- Stiffens a sheet-steel channel under the fork of a clamp actuator on a cage-towing robot.
- The channel is open below: 4 mm sheet, 55 mm wide inside, flanges 46 mm deep inside, inner bend radius 4 mm.
- The fork's feet are welded on top of the web, 28 mm long. Every grip pushes with 1,500 N lengthwise on the fork's pin, 69 mm above the web's top.
- One piece goes under each end of the feet, 14 mm either side of the fork's pin.
- A 16 mm cross pin runs through the channel directly below the fork; its axis is 24 mm under the web's inner face.
- Quantity: two a robot, 120 a year.

Each grip puts 1,500 × 0.069 = 104 N m on the web. Over the 28 mm between the feet's ends that is a pair of 3.7 kN forces, one up and one down, which would flex a bare 4 mm web. A plate across the channel at each end passes them to the flanges.

It is 6 mm S235, laser-cut, tumbled, welded in and plated with the beam. At 54 mm wide it drops in with 0.5 mm a side for the weld. The upper corners have a 5 mm radius, to clear the channel's 4 mm bend.

The rib is 16 mm deep, which brings its lower edge level with the top of the cross pin, so the pin doesn't limit its thickness. Seen from above, a 6 mm plate centred 14 mm away leaves 3 mm beside the pin, so even a deeper rib would pass it.

The model, in CadQuery:

```python
"""Beam rib. It passes the fork's load from the beam's web to its flanges; the origin lies on the web's underside."""

import cadquery as cq

MID = 6
THIN = 4
BEAM_W = 63
BEAM_RIB_W, BEAM_RIB_H, BEAM_RIB_R = BEAM_W - 2 * THIN - 1, 16, THIN + 1

rib = (
    cq.Workplane("XY")
    .box(BEAM_RIB_W, BEAM_RIB_H, MID, centered=(True, False, False))
    .translate((0, -BEAM_RIB_H, 0))
    .edges("|Z and >Y")
    .fillet(BEAM_RIB_R)
)

result = rib
```
